Two upright guide posts stand on a mower deck's 2 mm top plate. Side forces high on a post try to tip it fore and aft, and the plate alone is too weak. A pair of these parts under each post must hold it upright.

- They run fore and aft between two cross members, whose facing sides are 225 mm apart and 40 mm deep there.
- The post's foot is 60 mm wide and 80 mm long, centred 48 mm ahead of the rear cross member.
- Tipping moment: about 110 N·m for each post, shared by two parts.
- Spinning parts come no nearer than 52 mm to the plate's underside.
- Permanent joints; wet grass and grit.

Yearly quantity: 1,200.

Standing a flat strip on edge gives the most stiffness for its weight, and it drops straight between the cross members. Mine is 224 mm long, so it can be welded to both of them and to the plate. At the full 225 mm it would have no play in the gap, and a few tenths of a millimetre of error in either would stop it dropping in. The welds easily bridge the half millimetre left at each end.

I make it 40 mm deep, level with its neighbours, which leaves 12 mm to the spinning parts. At 5 mm thick its section modulus is 5 × 40² / 6 = 1,333 mm³. Its half of the moment, 55 N·m, gives 41 MPa. The bare plate, over the foot's 60 mm width, has only 60 × 2² / 6 = 40 mm³ and would bend at once.

S235 is enough at this stress and welds well. The outline is a plain rectangle, laser-cut. It has no hand, so one piece serves all four places.

CAD program (FreeCAD, mm):

```python
"""Deck stringer. Two run from the rear cross member (the knee) to the front one (the rib) under each post's foot, and hold the post upright.

x runs fore and aft from the middle of its length, and y = 0 is the edge that meets the plate's underside."""

import FreeCAD as App
import Part
from FreeCAD import Vector

DECK_RIB_Y = 230
DECK_RIB_T = 5
DECK_RIB_H = 40
KNEE_Y = 0
PLAY = 1  # in the gap between knee and rib, half at each end; the welds bridge it

length = DECK_RIB_Y - DECK_RIB_T - KNEE_Y - PLAY
t = DECK_RIB_T

result = Part.makeBox(length, DECK_RIB_H, t, Vector(-length / 2, -DECK_RIB_H, 0))
Part.show(result)
```
